- Rigid joint between the leg and the foot of a small walking robot.
- Datum: sole and the leg's centreline. Leg and foot have flush outer faces, and this piece lies on them.
- Foot bar: 6.5 mm high, with 1.8 mm holes at −5, 0 and 5 mm, height 3.25.
- Leg: 4.8 mm wide, standing on the bar, with 1.8 mm holes at heights 10.5 and 15.5.
- Pan-head tapping screws of 2.3 mm; heads 1.9 mm high.
- Room: a collar on the crank pin turns above height 27. The outer faces lie 45.6 mm from the robot's middle, and nothing may pass 50 mm.
- Load: 1.4 N of weight (140 g) acting 42 mm inboard, about 59 N·mm on the joint.
- It must not rub on the floor.
- Pupils fit it; 100,000 a year.

Five holes in one plane and a small bending load call for a flat plate. Plywood of 2.5 mm, laser cut, does it. At the lower leg hole the 10.5 mm stem has 8 mm of wood left: 59 / (8 × 2.5² / 6) = 7.1 MPa, which plywood carries easily along its face grain. Across it, thin three-ply breaks at about 10 MPa or less, so the plates must be cut with the face grain running up the stem. With the screw heads the joint ends at 50 mm from the robot's middle, right at the limit.

The outline is an upside-down T. The base is 20 mm wide, to leave wood outside the foot's screws, and the stem rises to height 19, well under the collar. The upper corners have a 3.5 mm radius. The lower edge starts 0.3 mm above the sole, so the plate never touches the floor.

All holes are 2.5 mm, so that the screws pass freely and pull the plate tight. Two screws go into the leg and two into the foot; the middle foot hole stays free.

The model, in FreeCAD:

```python
"""Ankle plate."""

import FreeCAD as App
import Part
from FreeCAD import Vector

PITCH = 5  # of all rows of holes
PLY = 2.5
CLEAR_HOLE = 2.5
FOOT_H = 6.5
LEG_HOLE_1 = 4  # from each end
ANKLE_W, ANKLE_BASE_H, ANKLE_STEM_W, ANKLE_H, ANKLE_R = 20, 8.5, 10.5, 19, 3.5
ANKLE_LIFT = 0.3  # of its lower edge over the sole
ANKLE_LEG_HOLES = [(0, FOOT_H + LEG_HOLE_1 + k * PITCH) for k in (0, 1)]
ANKLE_FOOT_HOLES = [(k * PITCH, FOOT_H / 2) for k in (-1, 0, 1)]

base = Part.makeBox(ANKLE_W, ANKLE_BASE_H - ANKLE_LIFT, PLY, Vector(-ANKLE_W / 2, ANKLE_LIFT, 0))
stem = Part.makeBox(ANKLE_STEM_W, ANKLE_H - ANKLE_LIFT, PLY, Vector(-ANKLE_STEM_W / 2, ANKLE_LIFT, 0))
plate = base.fuse(stem).removeSplitter()

# upper corners of the stem and of the base
upright = [e for e in plate.Edges if e.BoundBox.ZLength > PLY / 2]
corners = [e for e in upright if e.CenterOfMass.y > ANKLE_H - 1]
corners += [
    e for e in upright
    if abs(e.CenterOfMass.y - ANKLE_BASE_H) < 1 and abs(e.CenterOfMass.x) > ANKLE_STEM_W / 2 + 1
]
plate = plate.makeFillet(ANKLE_R, corners)

holes = [
    Part.makeCylinder(CLEAR_HOLE / 2, PLY + 2, Vector(x, y, -1))
    for x, y in ANKLE_LEG_HOLES + ANKLE_FOOT_HOLES
]
plate = plate.cut(holes)

result = plate
Part.show(result)
```
